The power lead enters a servo motor through a moulded hood on the housing's flat top. One part is to seal hood, lead and wall opening to IP67. Datum: middle of the hood's base; x along the lead, outward; y across.

- Hood: recess 25.4 x 20.8 mm, 1.25 deep. Its mouth at x = 13.5 has an arch 9.4 wide, with 5.2 mm of length for sealing.
- Lead: 6.6 mm, axis 5.5 above the top. Pull is taken elsewhere.
- Screws: M2.5 at (-2.5, ±7.7). Their tapped holes go through the wall; thread locker seals them.
- Wall opening: slot 9 x 4, long across, at (-9.5, -2.7), for three live cores of 1.6 mm. The wall's inside is a 55 mm bore, its axis 30 below the top.
- Earth screw at (-8.6, 6.2), with a 5.4 mm lug whose barrel points 32° off x, toward the middle; both need bare metal.
- Washdown, near 100 °C. 50,000 a year.

Three seals in one piece leave no joints between them and save two parts to handle. FKM stands the heat and most cleaners, and is moulded with one side core for the lead's hole. Strong alkaline cleaners attack its common grades, so the grade ordered must be one that its maker rates for the cleaner in use.

The plate is 25.2 x 20.6 mm and 1.6 mm thick. The 1.25 mm recess squeezes it by 0.35 mm, or 22%, before the hood lands on metal, so the screws can't crush it. A grommet rises at the mouth, 10 mm wide for the 9.4 mm arch. The hood presses it by 0.3 mm a side onto the lead.

A sleeve with a 0.9 mm wall goes down through the slot, so the live cores never touch the aluminium edge. Its opening is 7.2 x 2.2 mm and takes the three cores side by side. Its lower end is cut to the 55 mm bore, so nothing stands inside. A cut-out round the earth screw and lug lets them clamp on metal.

CAD program (CadQuery, mm):

```python
"""Power gasket."""

import math
import cadquery as cq

SQUARE = 60
WINDOW_X, WINDOW_Z, WINDOW = -2.7, -76.5, (9, 4)
EARTH_X, EARTH_Z = 6.2, -75.6
SPOT_D = 6
STATOR_D = 55
BLOCK_DRAFT = 2.5
BLOCK_R = 1.5
BLOCK_SCREW_D = 2.5
LIP = 0.8
GASKET_T = 1.6
GROMMET_SUNK = 1.5
GROMMET_END = 5
GROMMET_SQUEEZE = 0.3
SLEEVE_T = 0.9
POWER_SLEEVE = 3.6
CABLE_Z = 5.5
POWER_X, POWER_SIZE = -67, (27, 22.4, 13)
POWER_SCREWS = ((-2.5, -7.7), (-2.5, 7.7))
POWER_ARCH, POWER_LEAD = 9.4, 6.6
LUG_ANGLE = -32
LUG_ROOM = (6, 3.2)


def lean(height, degrees):
    return abs(height) * math.tan(math.radians(degrees))


def polar(radius, degrees):
    return radius * math.cos(math.radians(degrees)), radius * math.sin(math.radians(degrees))


def power_plan(inset, height):
    return (
        cq.Workplane("XY")
        .box(POWER_SIZE[0] - 2 * inset, POWER_SIZE[1] - 2 * inset, height, centered=(True, True, False))
        .edges("|Z")
        .fillet(max(BLOCK_R - inset, 0.7))
    )


POWER_MOUTH = POWER_SIZE[0] / 2


def arch(width, offset):
    """An arch round the lead, splayed toward its foot."""
    r = width / 2
    x, y = polar(r, BLOCK_DRAFT)
    foot = x + lean(CABLE_Z + y, BLOCK_DRAFT)
    return (
        cq.Workplane("YZ", origin=(offset, 0, 0))
        .moveTo(-x, CABLE_Z + y)
        .lineTo(-foot, 0)
        .lineTo(foot, 0)
        .lineTo(x, CABLE_Z + y)
        .threePointArc((0, CABLE_Z + r), (-x, CABLE_Z + y))
        .close()
    )


def gasket(plan, mouth, width, lead, screws, port, sleeve):
    """A flat seal with a grommet in the hood's arch; the hood squeezes both. A sleeve lines the port, for the cores."""
    length, breadth = WINDOW
    liner = cq.Workplane("XY").center(*port).slot2D(length, breadth, 90).extrude(-sleeve)
    bore = (
        cq.Workplane("XY")
        .center(*port)
        .slot2D(length - 2 * SLEEVE_T, breadth - 2 * SLEEVE_T, 90)
        .extrude(sleeve, both=True)
    )
    grommet = arch(width + 2 * GROMMET_SQUEEZE, mouth - GROMMET_END).extrude(GROMMET_END - GROMMET_SUNK)

    face = cq.Workplane("YZ", origin=(mouth - GROMMET_SUNK, 0, 0))
    sill_t = GROMMET_SUNK - 0.3
    sill = (
        arch(width, mouth - GROMMET_SUNK)
        .extrude(sill_t)
        .cut(face.moveTo(0, CABLE_Z).circle(width / 2 - 0.3).extrude(sill_t))
        .intersect(face.rect(2 * width, 2 * CABLE_Z - width / 2).extrude(sill_t))
    )

    cable = cq.Workplane("YZ", origin=(mouth, 0, 0)).moveTo(0, CABLE_Z).circle(lead / 2).extrude(-GROMMET_END)
    holes = cq.Workplane("XY").pushPoints(screws).circle(BLOCK_SCREW_D / 2 + 0.1).extrude(GASKET_T)
    return (
        plan(LIP + 0.1, GASKET_T)
        .union(liner)
        .cut(bore)
        .union(grommet)
        .union(sill)
        .cut(cable)
        .cut(holes)
    )


port = (WINDOW_Z - POWER_X, WINDOW_X)
seal = gasket(power_plan, POWER_MOUTH, POWER_ARCH, POWER_LEAD, POWER_SCREWS, port, POWER_SLEEVE)

# the sleeve ends flush with the wall's bore
stator = cq.Workplane("YZ", origin=(0, 0, -SQUARE / 2)).circle(STATOR_D / 2).extrude(POWER_SIZE[0] / 2, both=True)

earth = cq.Workplane("XY", origin=(EARTH_Z - POWER_X, EARTH_X, 0)).transformed(rotate=(0, 0, LUG_ANGLE))
spot = earth.circle(SPOT_D / 2 + 0.1).extrude(GASKET_T)
lug = earth.moveTo(LUG_ROOM[0] / 2, 0).rect(*LUG_ROOM).extrude(GASKET_T)

result = seal.cut(stator).cut(spot).cut(lug)
```
